A pallet stacker's lift cylinder stands on a short post behind the truck's bulkhead, and this part joins the two. Measured from the cylinder's axis, the post is a 50 mm square tube with a 3 mm wall, centred 6 mm toward the bulkhead, whose face is 66 mm away on that side. The bulkhead is 3 mm sheet; a 3 mm shelf is welded to its other side, with its top level with the post's. The cylinder's foot is 55 mm across, with a 20 mm spigot that reaches 8 mm down. At relief pressure the foot presses down with 12.7 kN, and the chain anchored to the barrel tips it, which pushes the spigot toward the bulkhead with 1.4 kN. The truck is used indoors; 300 parts are needed a year.

The part has to spread 12.7 kN from a round foot on to a square tube, and keep the foot from sliding. A flat plate does both. It is laser-cut from 8 mm S355 and welded in place.

The 20.4 mm hole takes the spigot with 0.2 mm of play all round. The plate is as thick as the spigot is long, so nothing projects into the post. The sideways 1.4 kN presses on 20 × 8 mm, which is only 9 N/mm².

At 58 mm wide, and 28 mm deep behind the axis, the plate supports the whole 55 mm foot. It also leaves a 4 mm ledge on each side of the post for a fillet weld. Toward the front it runs the full 66 mm to the bulkhead. Welded there, it passes the sideways push through the thin wall into the edge of the shelf, and the post is hardly bent.

CAD program (build123d, mm):

```python
"""Pedestal cap."""

from build123d import *

BACK_Y = 265
PEDESTAL_CAP_T = 8
CHAIN_R, CHAIN_Y = 48, BACK_Y + 18  # the chain's radius on its pulley, and the place of the strand that is anchored to the barrel
RAM_Y = CHAIN_Y + CHAIN_R
CUT = Mode.SUBTRACT


def shape(points):
    """A closed outline in the sketch; a third number rounds that corner."""
    area = sum(a[0] * b[1] - b[0] * a[1] for a, b in zip(points, [*points[1:], points[0]]))
    face = Face(Wire.make_polygon([p[:2] for p in (points if area > 0 else points[::-1])]))
    for x, y, *r in points:
        if r:
            face = face.fillet_2d(r[0], [face.vertices().sort_by_distance((x, y, 0))[0]])
    return face


def both_sides(half):
    """An outline completed by its mirror image across u = 0."""
    return [*half, *[(-p[0], *p[1:]) for p in half[::-1]]]


with BuildPart() as cap:
    with BuildSketch():
        add(shape(both_sides([(29, BACK_Y - RAM_Y), (29, 28, 4)])))
        Circle(10.2, mode=CUT)  # socket for the cylinder's foot
    extrude(amount=-PEDESTAL_CAP_T)

result = cap.part
```
